- Flexible blade on the main roller of a robot vacuum. It beats dirt off the floor and moves it to a suction opening at the roller's middle.
- Datum: the roller's axis and the blade's middle.
- Core: plastic tube, 18 mm outside, wall 1.7 to 2.35 mm, which may be pierced. It reaches 66 mm from the middle on the shorter side.
- Six rows share the core, one every 60°, blades and bristles in turn.
- The floor is 19 mm from the axis, the tunnel's walls about 20.
- Two fixed guard bars, 2.4 mm wide, cross at 28.5 mm either side of the middle and come within 14.7 mm of the axis.
- 1,250 rpm; up to 0.27 N m when jammed.
- Worn blades should be replaceable on the core.
- Three in each robot: 180,000 a year.

The blade must flex over grit 20 times a second and return, so it is NBR rubber, pressed in a mould whose parting twists with the fin.

The fin is 1.2 mm thick and reaches 18.8 mm from the axis, 0.2 mm short of a hard floor. It is 130 mm long and runs as a chevron: each half twists by 60°, which drives dirt toward the middle. As the rows are also 60° apart, one of them is always passing the floor, and the roller runs evenly.

Notches, 4 mm wide at the bottom, let the guard bars through. They start 14.2 mm from the axis and so leave 0.5 mm to the bars.

A curved foot, 1.2 mm thick, spreads the load on the core. Seven studs, 19 mm apart, locate it: necks of 2.54 mm pass through the core's wall, and heads of 3.4 mm lock inside. They pull through when a blade is replaced, and no glue is needed.

The necks get shorter toward the blade's ends: 2.5 mm long at the middle, then 2.4, 2.2 and 2 mm, because the core's wall thins to about 1.8 mm at the outermost studs. If all were 2.5 mm long, the flat heads there would meet the round wall only after 0.5 mm of play, and at speed the blade's ends could ride out to 19.3 mm, 0.3 mm into a hard floor. With the stepped necks at most 0.05 mm of play is left, so the fin stays within 18.85 mm, 0.15 mm clear of the floor.

The model, in CadQuery:

```python
"""Roller blade."""

import math
import cadquery as cq

ROLLER_D = 38
CORE_D = 18
CHEVRON_L = 65
CHEVRON_TWIST = 60
CROSSBAR = 28.5
TUFT_PITCH, STUD_D, STUDS = 3.8, 2.6, range(-15, 16, 5)  # every fifth pitch, a stud of each blade and strip goes through the core's wall
STUD_NECKS = (2.5, 2.4, 2.2, 2)  # lengths under the core's face, from the middle stud out, as the core's wall thins toward its ends


def polar(radius, bearing):
    return radius * math.cos(math.radians(bearing)), radius * math.sin(math.radians(bearing))


def studs(head):
    """They locate a row on the core and lock it there; the heads open inside the wall."""
    r, neck, row = CORE_D / 2, STUD_D / 2 - 0.03, []
    for k in STUDS:
        z = k * TUFT_PITCH
        under = r - STUD_NECKS[abs(k) // STUDS.step]
        stud = (
            cq.Workplane("XY")
            .polyline([
                (r + 0.6, 0), (r + 0.6, neck), (under, neck), (under, head / 2),
                (under - 0.3, head / 2), (under - 1.2, neck - 0.4), (under - 1.2, 0),
            ])
            .close()
            .revolve(360, (0, 0), (1, 0))
        )
        bearing = CHEVRON_TWIST * (abs(z) / CHEVRON_L - 0.5)
        row.append(stud.rotate((0, 0, 0), (0, 0, 1), bearing).translate((0, 0, z)))
    return row


def chevron_strip(width, height):
    """A fin on a foot that lies on the core, swept to both ends of the roller along the two helices of a chevron."""
    r = CORE_D / 2
    inner, outer = r + 0.03, r + 1.2
    root = math.degrees(math.asin(width / 2 / outer))
    middle = (17 + root) / 2
    half = (
        cq.Workplane("XY")
        .transformed(rotate=(0, 0, -CHEVRON_TWIST / 2))
        .moveTo(*polar(inner, 17))
        .threePointArc(polar(inner, 0), polar(inner, -17))
        .lineTo(*polar(outer, -17))
        .threePointArc(polar(outer, -middle), polar(outer, -root))
        .lineTo(r + height, -width / 2)
        .lineTo(r + height, width / 2)
        .lineTo(*polar(outer, root))
        .threePointArc(polar(outer, middle), polar(outer, 17))
        .close()
        .twistExtrude(CHEVRON_L, CHEVRON_TWIST)
    )
    return half.union(half.mirror("XY"))


blade = chevron_strip(1.2, (ROLLER_D - CORE_D) / 2 - 0.2)
for stud in studs(STUD_D + 0.8):
    blade = blade.union(stud)

for z in (-CROSSBAR, CROSSBAR):
    groove = (
        cq.Workplane("XZ")
        .polyline([(14.2, z - 2), (21, z - 2.2), (21, z + 2.2), (14.2, z + 2)])
        .close()
        .revolve(360, (0, 0), (0, 1))
        .rotate((0, 0, 0), (0, 0, 1), 180)
    )
    blade = blade.cut(groove)  # passes the guard's bars

result = blade
```
